Three short 40 mm pins in a harvester head are each kept by a flat plate that grips flats on the pin's end. That plate stops rotation but could slide off the pin. The part wanted here ties the two together.

The keeper plate is 8 mm thick, with an opening 40.3 mm round and 30.3 mm across its flats. Round the pin its outside radius is 29 mm. The pin's end lies 0.5 mm below the keeper's outer face and has an M12 thread in its middle.

The pins carry their loads sideways, so only the bolt's tension and knocks act here. It sits outdoors in wet bark, and nothing should stick out beyond the keeper's edge. It comes off with one spanner. Make 600 a year.

All this part has to do is bridge the keeper's opening under the head of an M12 bolt. A plain disc does that, laser cut from 6 mm S355 and zinc plated against the wet.

It is 58 mm across, the same as the keeper's rounded end, so no edge sticks out to catch bark. It overlaps the 40.3 mm opening by almost 9 mm all round, and by more at the flats. The bolt hole is 13.5 mm, which lets the disc settle even if the thread is a little off centre.

Because the pin ends 0.5 mm below the keeper's face, the bolt first pulls the disc onto the keeper. If the disc dishes under a hard-tightened bolt, it meets the pin after that 0.5 mm and can't bend further, so 6 mm is thick enough.

The part in CadQuery (millimetres):

```python
"""Anchor cap."""

import cadquery as cq

CAP_T = 6
CAP_RIM = 9
KNIFE_PIN = 40
CLEAR = {3: 3.4, 4: 4.5, 5: 5.5, 6: 6.6, 8: 9, 10: 11, 12: 13.5, 16: 17.5, 20: 22}

pin = KNIFE_PIN
bolt = 12
t = CAP_T

cap = (
    cq.Workplane("XY")
    .circle(pin / 2 + CAP_RIM)
    .circle(CLEAR[bolt] / 2)
    .extrude(t)
)

result = cap
```
